Air at up to 1.0 MPa pushes on a vane in a chamber 34 mm in bore and 27 mm long, and this piece turns that push into torque; 3,000 a year are needed. Measured from the chamber's middle, the inner rings of two 8 mm bearings face it at ±16.7 mm, O-rings of 1.5 mm cord with a 9.15 mm opening lie between 14.3 and 16.0 mm and seal on a 9.5 mm diameter, the 8 g6 output end reaches 44.5 mm with a flat 12 long and 1 deep, and the rear end reaches 30.5 mm with a flat 8 long and 1 deep, both facing 8° clockwise of the vane, seen from the output end. Bonded rubber needs 1.8 mm between steel vane and chamber walls and 1 mm on each side of a vane 6 mm thick in all, and a stop lever on the rear end brings blows of 7.3 N·m.

Vane and shaft in one piece need no joint where the bending is greatest. I forge them in C45, then turn, mill and grind the shaft between centres and plate it with nickel.

The vane is 4 mm thick and 23.4 mm long. Air on it gives 27 × 12.25 = 331 N at 6.1 mm from the hub, which is under 40 MPa in bending. Forging asks for 7° of draft, and 3 mm radii join the vane to the hub.

The 9.5 mm lands end in 1 mm ramps down to 8.9 mm, which enter the 9.15 mm O-rings without cutting them. The shoulders there stand at ±16.65 mm, so the shaft has 0.1 mm of end play in all.

At the rear flat the section is 7 mm deep. Even a 7 mm round bar would see only 16 × 7,300 / (π × 7³) = 108 MPa of shear from the blow's torque.

CAD program (CadQuery, mm):

```python
"""Vane shaft. z = 0 is the middle of the chamber; the vane faces +X."""

from math import hypot, radians, sqrt, tan
import cadquery as cq

BODY_L = 40
BORE_D = 34
CHAMBER_L = 27
CHAMBER_Z = 4  # its rear wall
CHAMBER_MID = CHAMBER_Z + CHAMBER_L / 2
CARRIER_L = 2.5
BACKUP_T = 0.5
BEARING_GAP = 0.2  # to the back-up ring
BEARING_Z = CARRIER_L + BACKUP_T + BEARING_GAP  # from the chamber's end wall
SHAFT_D = 8
SHAFT_G6 = 7.985  # 8 g6 once it is plated; it slides into the bearings
SHAFT_OUT = 22
SHAFT_REAR = 13
SHAFT_TIP = BODY_L + SHAFT_OUT - CHAMBER_MID
SHAFT_TAIL = SHAFT_REAR + CHAMBER_MID
SHAFT_CHAMFER = 0.5
FLAT_DEPTH, FLAT_L, REAR_FLAT_L = 1, 12, 8
FLAT_ANGLE = -8  # from the vane; it eases the load that air and stop lever together put on the rear bearing
FLAT_X = SHAFT_D / 2 - FLAT_DEPTH
CENTRE_HOLE_D = 2.5  # 60 degree centres for turning and grinding
LAND_D = 9.5  # under the O-rings and under the hub's rubber
SHOULDER_D, RAMP_L = 8.9, 1  # a 17 degree lead-in that starts clear of the O-ring in its gland
END_PLAY = 0.1
SHOULDER = CHAMBER_L / 2 + BEARING_Z - END_PLAY / 2
CORE_T = 4  # steel of the vane
CORE_GAP = 1.8  # from the steel vane to the chamber's walls
CORE_EDGE_R, CORE_CORNER_R, CORE_ROOT_R, FORGE_DRAFT = 1.5, 2.5, 3, 7


def point_length(d, angle=140):
    return d / 2 / tan(radians(angle / 2))


def shaft_end(length):
    """(radius, z) along one end of the shaft, from the hub to the tip."""
    r, land = SHAFT_G6 / 2, LAND_D / 2
    return [(land, SHOULDER - RAMP_L), (SHOULDER_D / 2, SHOULDER), (r, SHOULDER), (r, length - SHAFT_CHAMFER), (r - SHAFT_CHAMFER, length)]


def forged_vane():
    """The steel vane along +X, drafted from the dies' parting at y = 0, with a radius at its root."""
    reach, half = BORE_D / 2 - CORE_GAP, CHAMBER_L / 2 - CORE_GAP
    root_y = CORE_T / 2 + CORE_ROOT_R
    root_x = sqrt((LAND_D / 2 + CORE_ROOT_R) ** 2 - root_y ** 2)
    outline = cq.Sketch().rect(reach, 2 * half).vertices(">X").fillet(CORE_CORNER_R)

    # one die's half of the forging, mirrored at the parting
    root = (
        cq.Workplane("XZ")
        .rect(BORE_D, 2 * (half - CORE_EDGE_R))
        .extrude(LAND_D / 2, taper=2 * FORGE_DRAFT)
        .intersect(
            cq.Workplane("XY").box(
                root_x, LAND_D * root_y / hypot(root_x, root_y), 2 * half, centered=(False, True, True)
            )
        )
        .cut(cq.Workplane("XY").center(root_x, -root_y).circle(CORE_ROOT_R).extrude(half, both=True))
    )
    return (
        cq.Workplane("XZ", origin=(reach / 2, 0, 0))
        .placeSketch(outline)
        .extrude(CORE_T / 2, taper=FORGE_DRAFT)
        .faces("<Y")
        .edges("not <X")
        .fillet(CORE_EDGE_R)
        .union(root)
        .mirror("XZ", (0, 0, 0), union=True)
    )


vane, centre = forged_vane(), point_length(CENTRE_HOLE_D, 60)
front, rear = ([*shaft_end(end), (CENTRE_HOLE_D / 2, end), (0, end - centre)] for end in (SHAFT_TIP, SHAFT_TAIL))
shaft = (
    cq.Workplane("XZ")
    .polyline([(r, -z) for r, z in reversed(rear)] + front)
    .close()
    .revolve(360, (0, 0, 0), (0, 1, 0))
    .union(vane)
)
for z, length in ((SHAFT_TIP, FLAT_L), (-SHAFT_TAIL, REAR_FLAT_L)):
    shaft = shaft.cut(
        cq.Workplane("XY")
        .box(2 * FLAT_DEPTH, SHAFT_D, 2 * length, centered=(False, True, True))
        .translate((FLAT_X, 0, z))
        .rotate((0, 0, 0), (0, 0, 1), FLAT_ANGLE)
    )

result = shaft
```
